A belt turns the chuck of a wafer prealigner, and its 22 mm motor needs a mount that slides along x to tension that belt; 200 a year, for clean, dry rooms. In mm from the middle of the motor's upward face, a vertical plate stands at y 21 with slots for M3 screws at x -6.6 and 16.4, z 9, that allow 1.5 of travel; the motor has a 10 mm pilot and three M2 threads, 3.8 deep, on a 17 circle, its pulley starts at z 3.5 with a hub 13 across, and the belt, z 5 to 11, runs to a 60-tooth wheel of 2 mm pitch at x 38.4. An encoder plate begins at x 24.4, a tie mount for the leads needs an M3 thread at x -0.6, y -16.5, and the belt's working pull peaks at 0.024 N m / 0.0051 m = 4.7 N.

The motor's face is level and the plate is upright, so the mount is an angle, milled from solid 6061-T6 and anodised. One piece keeps the two faces square, and with them the belt on its pulleys.

The level leg is 3 mm thick, which leaves 0.5 mm below the pulley; at 4 mm they would touch. The M2 heads reach in under the pulley's hub, so they are countersunk. A 6 mm screw then enters the motor by 3 of its 3.8 mm.

The upright leg is 5 mm thick. It gives the M3 screws 5 mm of thread and passes the belt with about 1.6 mm to spare. Those screws come in from behind the plate, so the belt can be tensioned without reaching past it. They lie only 1 mm above the belt's middle, and its pull hardly turns the arm on the plate.

The level leg runs on to y -20 to carry the tie mount, and the arm ends 3 mm short of the encoder plate.

The part in build123d (millimetres):

```python
"""Motor arm. The origin is the middle of the spin motor's face."""

import math
from build123d import *

UP = (0, 0, 1)
RIGHT = (1, 0, 0)
REAR = (0, 1, 0)
UNDER = (Align.CENTER, Align.CENTER, Align.MAX)
CLEAR = {2: 2.2, 2.5: 2.7, 3: 3.4, 4: 4.5}
SUNK_HEAD = 2.24  # ISO 10642, times the thread
CHUCK_X = 88
RAIL_12 = dict(w=12, h=8, pitch=25, sink=4.5, top=13, gap=3, wide=27, long=34.7, along=15, across=20, deep=3.5)
MOTOR_PILOT = 10
MOTOR_PCD = 17
FLANGE_T = 3
UPRIGHT_Y = 40
LIFT_PLATE_T = 6
LIFT_PLATE_Y = UPRIGHT_Y - RAIL_12["top"] - LIFT_PLATE_T
BELT_CENTRES = 38.42  # where the belt is taut
SPIN_MOTOR_X, SPIN_MOTOR_Z = CHUCK_X - BELT_CENTRES, 53
ARM_X = (38, 71)
ARM_FOOT = 5
ARM_TOP = 67
ARM_SCREW_X = (43, 66)
ARM_SCREW_Z = 62
ARM_FRONT = 20
TIE_SCREW = 7
ARM_TIE = (42, -16.5)


def spot(x, y, z, way=UP):
    """A place on a face, its z pointing out of the metal."""
    return Location(Plane((x, y, z), x_dir=REAR if way[0] else RIGHT, z_dir=way))


def circle(radius, angles, x=0, y=0):
    return [(x + radius * math.cos(math.radians(a)), y + radius * math.sin(math.radians(a))) for a in angles]


MOTOR_SCREWS = circle(MOTOR_PCD / 2, (90, 210, 330))


def block(x, y, z, mode=Mode.ADD):
    with Locations((sum(x) / 2, sum(y) / 2, sum(z) / 2)):
        Box(abs(x[1] - x[0]), abs(y[1] - y[0]), abs(z[1] - z[0]), mode=mode)


def bore(d, depth):
    Cylinder(d / 2, depth, align=UNDER, mode=Mode.SUBTRACT)


def countersunk(d, through):
    bore(CLEAR[d], through)
    Cone(0, SUNK_HEAD * d / 2, SUNK_HEAD * d / 2, align=UNDER, mode=Mode.SUBTRACT)


span = [x - SPIN_MOTOR_X for x in ARM_X]
with BuildPart() as arm:
    block(span, (-ARM_FRONT, LIFT_PLATE_Y), (0, FLANGE_T))
    block(span, (LIFT_PLATE_Y - ARM_FOOT, LIFT_PLATE_Y), (0, ARM_TOP - SPIN_MOTOR_Z))
    with Locations(Location((0, 0, FLANGE_T), (0, 0, -90))):
        bore(MOTOR_PILOT, FLANGE_T)
        with Locations(*MOTOR_SCREWS):
            countersunk(2, FLANGE_T)
    with Locations(*[spot(x - SPIN_MOTOR_X, LIFT_PLATE_Y, ARM_SCREW_Z - SPIN_MOTOR_Z, REAR) for x in ARM_SCREW_X]):
        bore(3, ARM_FOOT)
    with Locations((ARM_TIE[0] + TIE_SCREW - SPIN_MOTOR_X, ARM_TIE[1], FLANGE_T)):
        bore(3, FLANGE_T)

result = arm.part
```
